A toothed belt turns the brush roller of a robot vacuum cleaner. This part takes the belt's pull and drives the roller, which the user lifts out for cleaning. Positions are along the axis from the outer face of the motor plate, outward positive (mm).

- Belt: GT2, 2 mm pitch, 4 wide, at 1.4 to 5.4. The motor's pulley has 10 teeth and a flange on the outer side only. Ratio 4:1.
- Bronze bush in the plate: bore 14, from −3 to 0.
- Ball bearing 684 (4 × 9 × 4) at 4.5 to 8.5, in a cover boss 12.4 across that reaches in to 4.5.
- Roller: its end face lies at −3.4, with a hexagon socket 12 across flats, 7 deep. It slides off by 5.
- 1,300 rpm; 0.04 N m, 0.15 at a jam.
- 300,000 a year.

The ratio gives 40 teeth, a pitch diameter of 25.5 mm. At a jam the belt pulls 0.15 N m / 12.7 mm = 12 N, which moulded acetal teeth carry easily. Acetal also runs well in the bronze bush.

The belt needs a stop on each side, and the motor's pulley has the outer one. This pulley therefore has a single flange, inboard, and the belt slips on from outside.

Two supports straddle the belt: a 13.85 mm journal in the bush, and a 4.04 mm stub pressed into the ball bearing. The outer face is recessed to 19.9 mm diameter, so the cover's bearing boss has room close to the belt.

The drive is a hexagon of 11.7 mm across flats, 0.15 mm loose on each side and slightly tapered. It is 4.5 mm long, so a 5 mm slide frees the roller. The journal and hexagon are hollow, which leaves walls of about 1.6 mm at the flats and a 2 mm web behind the teeth.

The model, in CadQuery:

```python
"""Roller pulley. A hexagon drives the roller; it runs in the motor plate's bush and in the cover's bearing."""

import math
import cadquery as cq

DRAFT = 0.7
THIN = 2.0  # end wall of the belt cover
PRESS = 0.04
ROLLER_Y = (-70.6, 73.5)
DRIVE_HEX_L = 4.5
TRAY_Y = (-74, 84)
BELT_PITCH = 2
BELT_W = 4
PULLEY_TEETH = (10, 40)
BELT_COVER_H = 10.5
DRIVE_HEX = 12
PULLEY_BUSH = (17, 14, 3)  # outside, bore, length


def lean(height, draft=DRAFT):
    return abs(height) * math.tan(math.radians(draft))


def across_corners(flats):
    return 2 * flats / math.sqrt(3)


BELT_Z = 1.4
BELT_LAND = 0.254


def pitch_r(teeth):
    return teeth * BELT_PITCH / (2 * math.pi)


def belt_grooves(teeth, z0, z1):
    groove = (
        cq.Workplane("XY", origin=(0, 0, z0))
        .polyline([(0.3, 0.75), (-0.75, 0.56), (-0.75, -0.56), (0.3, -0.75)])
        .close()
        .extrude(z1 - z0)
        .edges("|Z and <X")
        .fillet(0.45)
        .val()
    )
    return (
        cq.Workplane("XY")
        .polarArray(pitch_r(teeth) - BELT_LAND, 0, 360, teeth)
        .eachpoint(lambda loc: groove.moved(loc))
    )


r, seat, journal_end = pitch_r(PULLEY_TEETH[1]), BELT_COVER_H - THIN - 4, TRAY_Y[0] - ROLLER_Y[0]
rim_z0, rim_z1 = BELT_Z - 0.2, BELT_Z + BELT_W + 0.2
hex_end = journal_end - DRIVE_HEX_L
journal_r = (PULLEY_BUSH[1] - 0.15) / 2
pin_r = (4 + PRESS) / 2

# journal, flange, rim with its recess, and bearing pin
body = (
    cq.Workplane("XZ")
    .polyline([
        (0, journal_end),
        (journal_r, journal_end),
        (journal_r, 0.3),
        (r + 0.8, 0.3),
        (r + 0.8, rim_z0),
        (r - BELT_LAND, rim_z0),
        (r - BELT_LAND, rim_z1),
        (r - 2.8, rim_z1),
        (r - 2.8 - lean(rim_z1 - 2.3), 2.3),
        (2.7, 2.3),
        (2.7, seat),
        (pin_r, seat),
        (pin_r, seat + 4),
        (0, seat + 4),
    ])
    .close()
    .revolve(360, (0, 0), (0, 1))
)

drive = (
    cq.Workplane("XY", origin=(0, 0, journal_end))
    .polygon(6, across_corners(DRIVE_HEX - 0.3))
    .workplane(offset=-DRIVE_HEX_L)
    .polygon(6, across_corners(DRIVE_HEX - 0.3 - 2 * lean(DRIVE_HEX_L, 1)))
    .loft(ruled=True)
)

# stepped blind bore, open at the hexagon
bore = (
    cq.Workplane("XZ")
    .polyline([
        (0, hex_end),
        (4.2, hex_end),
        (4.2 - lean(0.3 - hex_end), 0.3),
        (1, 0.3),
        (1 - lean(seat + 1.5 - 0.3), seat + 1.5),
        (0, seat + 1.5),
    ])
    .close()
    .revolve(360, (0, 0), (0, 1))
)

result = body.cut(belt_grooves(PULLEY_TEETH[1], rim_z0, rim_z1)).union(drive).cut(bore)
```
